Between the roll joint and the wrist of a 10 kg robot runs the forearm. Lengths are from the roll hub's face, 138 mm across, which has M6 threads at ±19 mm across and ±59.5 mm up, and 6 mm pins at -52 and +56 mm across. The wrist, 76 mm wide and 98 mm in diameter, swings ±115° about a level axis 417 mm out, and its tail reaches 79 mm behind that. Its reducer (64 mm spigot, 84 mm flange, eight M3 on 74 mm) goes in from one side, a 46 mm pivot (four M4 on 57 mm) from the other. A 60 mm square motor, 118 mm long, lies across the arm 267 mm out and drives the reducer by a belt along the outside. It hangs on a slotted plate with four M4, ±24 mm along and ±39 mm up from its axis. A cover on each side takes four M4: one 204 mm out, two 335 mm out at ±43 mm up, and one 464 mm out. The pivot's side also takes an M5 earth screw, 341 mm out and 26 mm down, and an M4 cable clamp, 350 mm out. A gauge's 4 mm pin enters the top of that cheek over the wrist's axis. A coil of cable, 72 mm across, needs the first 160 mm inside. The elbow can put at most 412 Nm of bending into it. Yearly number: 150.

The arm needs a closed tube for the coil, a fork for the wrist and a cross bay for the motor. That is a cored casting, sand-cast in A356 and tempered to T6, since every gram here loads the joints behind it.

The tube narrows to about 100 x 94 mm with a 7 mm wall, which leaves 86 x 80 mm for the coil. Its section modulus is some 50,000 mm³, so 412 Nm gives about 8 MPa.

The fork is 112 mm wide outside, with a 78 mm gap that clears the wrist by 1 mm on each side. The cheeks are bored in line for reducer and pivot. Windows of 86 x 66 mm through both sides let the motor in, with 3 mm above and below it.

The four root screws sit in milled notches, 59.5 mm off the axis. The fork is only 52 mm high from the axis, so a straight driver passes over it.

The model, in CadQuery:

```python
"""Forearm. x runs along the arm, and the roll hub's face is at x = 63; y is across, with the reducer and belt on +y, and z is up."""

import math
import cadquery as cq

SIDES = (-1, 1)
GAUGE = 4, 5  # across each arm joint two such holes line up at the axis's zero, and take the pins of the mastering gauge
LEAD = 0.5  # lead-in on bores and spigots
PITCH = {3: 0.5, 4: 0.7, 5: 0.8, 6: 1, 8: 1.25, 10: 1.5, 12: 1.75, 16: 2}
CORE = {3: 2.5, 4: 3.3, 5: 4.2, 6: 5, 8: 6.8, 10: 8.5, 12: 10.2, 16: 14}
CLEAR = {3: 3.4, 4: 4.5, 5: 5.5, 6: 6.6, 8: 9, 10: 11, 12: 13.5, 16: 17.5}
RUN_OUT = 3  # a blind thread's drill goes this many pitches deeper
REAM_STOCK = 0.3  # the drill is this much smaller than the reamer
DOWEL_FIT = 0.02  # a dowel's hole is this much under its size where it is pressed, and over where it slips


def drilled(mouth, points, d, depth):
    """Plain holes from the mouth's plane; the depth's sign follows its normal."""
    return mouth.pushPoints(points).circle(d / 2).extrude(depth)


def tapped(mouth, points, d, depth, blind=False):
    """Threaded holes, with the drill's run-out where they are blind."""
    holes = drilled(mouth, points, d, depth)
    if blind:
        run = math.copysign(RUN_OUT * PITCH[d], depth)
        holes = holes.union(drilled(mouth, points, CORE[d], depth + run))
    return holes


def jigged(mouth, points, d, depth):
    """Blind holes, reamed down to the drill's point."""
    drill = round(d - REAM_STOCK, 1)
    tip = depth + math.copysign(0.3 * drill, depth)
    pin = (
        cq.Workplane("XZ")
        .polyline([(0, 0), (d / 2, 0), (d / 2, depth), (drill / 2, depth), (0, tip)])
        .close()
        .revolve(360, (0, 0), (0, 1))
        .val()
    )
    return mouth.pushPoints(points).eachpoint(lambda loc: pin.moved(loc), True)


def polar(r, angle, centre=(0, 0)):
    return centre[0] + r * math.cos(math.radians(angle)), centre[1] + r * math.sin(math.radians(angle))


def ring(n, pcd, start=0, centre=(0, 0)):
    return [polar(pcd / 2, start + 360 * k / n, centre) for k in range(n)]


def row(n, pitch, middle=0):
    return [middle + (k - (n - 1) / 2) * pitch for k in range(n)]


def grid(xs, ys):
    return [(x, y) for x in xs for y in ys]


# strain wave reducer, flat, frame 17, 100 to 1, 24 N m, with crossed roller bearing and input shaft
WAVE_OUTER, WAVE_FLANGE = 84, 7
WAVE_PCD, WAVE_COUNT, WAVE_SCREW = 74, 8, 3
WAVE_BODY = 64  # spigot, h7
WAVE_OUT_Z = 20
FORE_L = 480

BASE_DRAFT = 1

HUB_D = 138
HUB_X = 63
ROOT_END, ROOT_BORE, ROOT_DOWELS = 75, 76, [(-52, 0), (56, 0)]  # a round and a diamond pin
ROOT_SCREWS, NOTCH_AT, NOTCH_CUTTER = grid(row(2, 38), row(2, 119)), (73, 8.5, 53), 10  # the screws lie in milled notches, where a straight driver passes over the fork
TUBE_END = 300
TUBE = [(64, 64, 1.4), (55, 54, 2), (51, 49, 2.5), (50, 47.5, 2.8), (50, 47, 3), (51.5, 46.5, 3.2), (53, 46, 3.4)]  # evenly spaced: half width, half height, fullness
FORK_REAR, FORK_R, FORK_HALF, FORK_GAP, GAP_X, FORE_WALL = 310, (50, 52), 56, 40, 392, 7
BEND_MOTOR_X, BAY_X, BAY_HALF, BAY_WINDOW = 330, (274, 384), (46, 42), ((278, 364), 33)
BEND_FACE = 35
PIVOT_D = 46
BEND_SEAT = BEND_FACE + WAVE_OUT_Z
FORK_BOLTS = [(267, 0), (398, -43), (398, 43), (FORE_L + 47, 0)]
MOUNT_BOLTS = grid([-24, 24], [-39, 39])
CHEEK_T = FORK_HALF - BAY_HALF[0]
BEND_BORES = [(WAVE_OUTER + 1, BEND_SEAT - WAVE_FLANGE), (WAVE_BODY, FORK_GAP - 2)]


def oval(x, w, h, n):
    """A closed section across the arm: an ellipse at n = 2, nearer a rectangle above that and nearer a diamond below."""
    def bulge(v):
        return math.copysign(abs(v) ** (2 / n), v)

    points = [(w * bulge(round(c, 9)), h * bulge(round(s, 9))) for c, s in ring(24, 2)]
    return cq.Workplane("YZ", origin=(x, 0, 0)).spline(points, periodic=True, makeWire=True).val()


def tube_body(inset=0):
    sections = []
    for k, (w, h, n) in enumerate(TUBE):
        if inset:
            w, h = min(w - inset, 44), min(h - inset, 41)
        sections.append(oval(ROOT_END + (TUBE_END - ROOT_END) * k / (len(TUBE) - 1), w, h, n))
    return cq.Workplane(obj=cq.Solid.makeLoft(sections))


def fork_body():
    """The cheeks' outline in x and z, through the fork's whole width."""
    a, b = FORK_R
    lean = math.degrees(math.acos((a - b) / (FORE_L - FORK_REAR)))
    rear, front = (FORK_REAR, 0), (FORE_L, 0)
    return (
        cq.Workplane("XZ", origin=(0, FORK_HALF, 0))
        .moveTo(*polar(a, lean, rear))
        .threePointArc((FORK_REAR - a, 0), polar(a, -lean, rear))
        .lineTo(*polar(b, -lean, front))
        .threePointArc((FORE_L + b, 0), polar(b, lean, front))
        .close()
        .extrude(2 * FORK_HALF)
    )


def forearm_skin():
    hub = cq.Workplane("YZ", origin=(HUB_X, 0, 0)).circle(HUB_D / 2).extrude(ROOT_END - HUB_X)
    gap = (
        cq.Workplane("XY", origin=(GAP_X + 100, 0, 0))
        .placeSketch(cq.Sketch().rect(200, 2 * FORK_GAP - 2).vertices().fillet(12))
        .extrude(60, taper=-BASE_DRAFT)
    )
    return hub.union(tube_body()).union(fork_body()).cut(gap).cut(gap.mirror("XY"))


def forearm_room():
    bore = cq.Workplane("YZ", origin=(HUB_X, 0, 0)).circle(ROOT_BORE / 2).extrude(ROOT_END + 2 - HUB_X)
    bay = (
        cq.Workplane("XY", origin=(sum(BAY_X) / 2, 0, 0))
        .box(BAY_X[1] - BAY_X[0], 2 * BAY_HALF[0], 2 * BAY_HALF[1])
        .edges("|Y")
        .fillet(30)
    )
    (x0, x1), half = BAY_WINDOW
    window = (
        cq.Workplane("XY", origin=((x0 + x1) / 2, 0, 0))
        .box(x1 - x0, 2 * FORK_HALF, 2 * half)
        .edges("|Y")
        .fillet(8)
    )
    return tube_body(FORE_WALL).union(bore).union(bay).union(window)


def sink_bores(steps, top, side):
    """Stepped bores (diameter, floor) on the bend axis, down from top on one side of y, each with its lead-in."""
    profile = [(0, top)]
    for d, floor in steps:
        profile += [(d + 2 * LEAD, top), (d, top - LEAD), (d, floor)]
        top = floor
    profile.append((0, top))
    return (
        cq.Workplane("XY", origin=(FORE_L, 0, 0))
        .polyline([(d / 2, side * y) for d, y in profile])
        .close()
        .revolve(360, (0, 0), (0, 1))
    )


arm = forearm_skin().cut(forearm_room())
arm = arm.cut(sink_bores(BEND_BORES, FORK_HALF, 1))
arm = arm.cut(sink_bores([(PIVOT_D, FORK_GAP - 2)], FORK_HALF, -1))

x, y, z = NOTCH_AT
for s in SIDES:
    notches = (
        cq.Workplane("XY", origin=(x + 35, 0, s * (z + 10)))
        .rarray(1, 2 * y + 60, 1, 2)
        .box(70, 60, 20)
        .edges("|Z")
        .fillet(NOTCH_CUTTER / 2)
    )
    arm = arm.cut(notches)

# the roll hub's screws and dowels
root = cq.Workplane("YZ", origin=(HUB_X, 0, 0))
arm = arm.cut(drilled(root, ROOT_SCREWS, CLEAR[6], NOTCH_AT[0] - HUB_X))
arm = arm.cut(jigged(root, ROOT_DOWELS, 6 + DOWEL_FIT, 9))

# the covers, on both cheeks
for s in SIDES:
    cheek = cq.Workplane("XZ", origin=(0, s * FORK_HALF, 0))
    arm = arm.cut(tapped(cheek, FORK_BOLTS, 4, s * 8, blind=True))

# the motor's mount and the bend reducer, on +y
mount = cq.Workplane("XZ", origin=(0, FORK_HALF, 0))
arm = arm.cut(tapped(mount, [(BEND_MOTOR_X + x, z) for x, z in MOUNT_BOLTS], 4, CHEEK_T))
seat = cq.Workplane("XZ", origin=(0, BEND_SEAT - WAVE_FLANGE, 0))
bend_bolts = ring(WAVE_COUNT, WAVE_PCD, 180 / WAVE_COUNT, (FORE_L, 0))
arm = arm.cut(tapped(seat, bend_bolts, WAVE_SCREW, BEND_SEAT - WAVE_FLANGE - FORK_GAP + 2))

# the pivot, the earth screw and the cable clamp, on -y
pivot = cq.Workplane("XZ", origin=(0, -FORK_HALF, 0))
arm = arm.cut(tapped(pivot, ring(4, 57, 45, (FORE_L, 0)), 4, -9, blind=True))
arm = arm.cut(tapped(pivot, [(404, -26)], 5, -10, blind=True))
arm = arm.cut(tapped(pivot, [(413, 0)], 4, -10, blind=True))

# the mastering gauge
crown = cq.Workplane("XY", origin=(0, 0, FORK_R[1]))
arm = arm.cut(jigged(crown, [(FORE_L, -(FORK_HALF + FORK_GAP) / 2)], GAUGE[0], -GAUGE[1]))

result = arm
```
